- Closes the rear end of a lifting boom against rain and fingers, and carries its alarm.
- Datum: the boom's pivot; distances run forward and up from it.
- It sits between two side plates, 120 mm apart inside. Their edge runs along the top at +145, down the rear at −224 to a height of −32, then slopes to (−142, −134). Each has a window of 110 × 40 mm, from −150 to −40 along the boom and from +82 to +122 in height.
- The boom's tube begins at +130, with its top at +145.
- The mast's head enters from below: leave the underside open ahead of −120.
- Alarm: a 180 × 40 mm base on top, centred at +35, with two M3 screws 164 mm apart along the boom. It weighs 0.14 kg.
- No share of the boom's load is asked of it.
- 100 a year.

With no load to carry, this is sheet work: 3 mm S235, cut flat and folded once at 90° and once at about 39°. One strip then makes roof, rear wall and sloping lip, and only its edges need welding. Three separate plates would add two seams that could leak.

The strip is 120 mm wide, to fit between the side plates. Its faces stay 3 mm inside their top edge and 5 mm inside their rear edge. That leaves a ledge for the weld, and the heavy side plates take any knock first.

The roof runs forward to the start of the tube. The lip ends near −140, so the mast's way in stays open.

The strip alone would leave the windows in the side plates open. Each is 110 × 40 mm, so a hand could reach in to the turning mast head, and rain could blow in. Two covers of the same 3 mm sheet, 130 × 67 mm, therefore hang from the roof, flush with the strip's edges. Each laps its window by 10 mm below and at both ends, and reaches up to the roof. They are tacked to the roof before the strip goes in; a bead round each window, laid from outside, then seals them to the side plates. They end at +72, so the mast's way in stays open.

Two M3 threads in the roof hold the alarm. Three millimetres give six turns at 0.5 mm pitch, enough for 0.14 kg, and no nut has to be reached inside the closed end.

The part in build123d (millimetres):

```python
"""Boom tail. x runs forward and y up from the boom's pivot; z runs across, from the inside of the left side plate."""

import math
from collections import namedtuple
from build123d import *

OUTER = 120
OUTER_U = (130, 1300)
TAIL_LINE = [(OUTER_U[0], 142), (-219, 142, 6), (-219, -30, 6), (-140, -128)]
SIGNAL_U, SIGNAL_FEET = 35, (-82, 82)
WINDOW_COVER = [(-160, 72), (-30, 72), (-30, 139), (-160, 139)]  # laps a side plate's window by 10 and ends under the roof


def polar(r, angle, about=(0, 0)):
    return about[0] + r * math.cos(math.radians(angle)), about[1] + r * math.sin(math.radians(angle))


def heading(a, b):
    return math.degrees(math.atan2(b[1] - a[1], b[0] - a[0]))


def shifted(line, by):
    """An open line moved to its left by one distance, or by one for each of its legs."""
    ways = [heading(a, b) + 90 for a, b in zip(line, line[1:])]
    by = by if isinstance(by, list) else [by] * len(ways)
    out = [polar(by[0], ways[0], line[0])]
    for p, a, b, da, db in zip(line[1:], ways, ways[1:], by, by[1:]):
        turn = math.radians(b - a)
        slide = (da * math.cos(turn) - db) / math.sin(turn) if abs(math.sin(turn)) > 0.15 else 0
        out.append((*polar(slide, a - 90, polar(da, a, p)), *[r - math.copysign(1, math.sin(turn)) * da for r in p[2:]]))
    return out + [polar(by[-1], ways[-1], line[-1])]


def outline(corners):
    """A polygon; a third number rounds that corner."""
    with BuildSketch(mode=Mode.PRIVATE) as sketch:
        with BuildLine():
            Polyline(*[c[:2] for c in corners], close=True)
        make_face()
        for x, y, radius in (c for c in corners if len(c) == 3):
            fillet(sketch.vertices().sort_by_distance((x, y, 0))[0], radius)
    return sketch.sketch


def plate(shape, t, holes=(), windows=()):
    """A flat piece on z = 0, with holes (x, y, d) and windows."""
    with BuildPart() as part:
        with BuildSketch():
            add(shape)
            for x, y, d in holes:
                with Locations((x, y)):
                    Circle(d / 2, mode=Mode.SUBTRACT)
            for window in windows:
                add(window, mode=Mode.SUBTRACT)
        extrude(amount=t, dir=(0, 0, 1))
    return part.part


def rod(mouth, along, d, length):
    return Solid.make_cylinder(d / 2, length, Plane(mouth, z_dir=along))


Bore = namedtuple("Bore", "at along d depth pitch thread sink", defaults=(0, 0, 0))  # with a pitch it is tapped; with a thread length, blind; sink: its countersink
COARSE = {3: 0.5, 4: 0.7, 5: 0.8, 6: 1, 8: 1.25, 10: 1.5, 12: 1.75, 16: 2, 20: 2.5}


def drilled(blank, bores):
    """The blank with these holes; a blind thread runs on as its tap drill, to the drill's point."""
    with BuildPart() as part:
        add(blank)
        for b in bores:
            add(rod(b.at, b.along, b.d, b.thread or b.depth), mode=Mode.SUBTRACT)
            if b.sink:
                add(Solid.make_cone(b.sink / 2, 0, b.sink / 2, Plane(b.at, z_dir=b.along)), mode=Mode.SUBTRACT)
            if b.thread:
                core = round(b.d - b.pitch, 1)
                floor = Plane(Vector(b.at) + Vector(b.along) * b.depth, z_dir=b.along)
                add(rod(b.at, b.along, core, b.depth), mode=Mode.SUBTRACT)
                add(Solid.make_cone(core / 2, 0, 0.3 * core, floor), mode=Mode.SUBTRACT)
    return part.part


TAIL_BORES = [Bore((SIGNAL_U + u, TAIL_LINE[0][1], OUTER / 2), (0, -1, 0), 3, 3, COARSE[3]) for u in SIGNAL_FEET]
line = TAIL_LINE
t = 3
width = OUTER
bores = TAIL_BORES

strip = drilled(plate(outline(line + shifted(line, t)[::-1]), width), bores)
covers = [Pos(0, 0, z) * plate(outline(WINDOW_COVER), t) for z in (0, width - t)]  # each lies against the inside of a side plate

with BuildPart() as tail:
    for solid in (strip, *covers):
        add(solid)

result = tail.part
```
